- Two of these close round a drone's leg and carry its terrain radar, without drilling the leg.
- Datum: the leg's axis, at the clamp's middle.
- Leg: thin aluminium tube, 20 mm outside.
- Radar's bracket: held by two long M3 screws that cross the leg 15 mm to either side, 6 mm above the middle. Its 7 mm spacers bear on a flat face 12.5 mm from the axis.
- Load: radar and bracket, 0.12 kg, about 83 mm from the leg. At 2.4 g that is 3 N and 0.25 N m, with vibration.
- It must not creep down or turn on the leg.
- Room along the leg: 40 mm.
- Pesticide mist and washing. Two for each drone, 2,000 a year.

Both halves can be the same piece, turned round. The section is constant along the leg, so I saw 22 mm lengths from a 6061-T6 extrusion and only drill them.

Each half is a 39 mm wide block with a hollow of 10 mm radius. Its inner face stops 2 mm short of the leg's axis. That leaves 4 mm between the halves, so the screws always squeeze the tube and never close the gap.

The radar's two screws sit above the middle and alone would pinch unevenly. I add a second pair 6 mm below it, which makes four 3.4 mm holes. The lower pair also holds the clamp on the leg while the radar is off.

Behind the hollow 2.5 mm of metal remains, ample for 0.25 N m. The flat back gives the spacers a square seat.

CAD program (build123d, mm):

```python
"""Radar clamp."""

from typing import NamedTuple
from build123d import *

LEG_D = 20
RADAR_CLAMP_H = 22
RADAR_CLAMP_T = 12.5
RADAR_BOLT = (15, 6)
CUT = Mode.SUBTRACT
X = Vector(1, 0, 0)
PITCH = {3: 0.5, 4: 0.7, 5: 0.8, 6: 1}
QUARTERS = [(-1, -1), (1, -1), (1, 1), (-1, 1)]


class Drilling(NamedTuple):
    """A drilled hole. With thread, it is tapped so deep and d is the thread's size."""
    at: VectorLike
    along: Vector
    d: float
    depth: float
    thread: float = 0
    countersink: float = 0


def four(x, y):
    return [(i * x, j * y) for i, j in QUARTERS]


def outline(points, plane=Plane.XY, r=0):
    area = sum(a[0] * b[1] - a[1] * b[0] for a, b in zip(points, [*points[1:], points[0]]))
    with BuildSketch(plane) as sketch:
        Polygon(*(points if area > 0 else points[::-1]), align=None)
        if r:
            fillet(sketch.vertices(), r)
    return sketch.sketch


def drill(holes):
    for h in holes:
        r = (h.d - PITCH[h.d] if h.thread else h.d) / 2
        mouth = [(h.countersink / 2, 0), (r, h.countersink / 2 - r)] if h.countersink else [(r, 0)]
        if h.thread:
            mouth = [(h.d / 2, 0), (h.d / 2, h.thread), (r, h.thread)]
        plane = Plane(Vector(h.at), z_dir=h.along)
        section = Plane(plane.origin, plane.x_dir, -plane.y_dir)
        revolve(outline([(0, 0), *mouth, (r, h.depth), (0, h.depth + 0.6 * r)], section), Axis(plane.origin, h.along), mode=CUT)


RADAR_CLAMP_HOLES = [Drilling((RADAR_CLAMP_T, y, z), -X, 3.4, RADAR_CLAMP_T) for y, z in four(*RADAR_BOLT)]


def radar_clamp_section():
    with BuildSketch() as section:
        with Locations((RADAR_CLAMP_T / 2 + 1, 0)):
            RectangleRounded(RADAR_CLAMP_T - 2, 2 * RADAR_BOLT[0] + 9, 1.5)
        Circle(LEG_D / 2, mode=CUT)
    return section.sketch


with BuildPart() as part:
    extrude(radar_clamp_section(), RADAR_CLAMP_H / 2, both=True)
    drill(RADAR_CLAMP_HOLES)

result = part.part
```
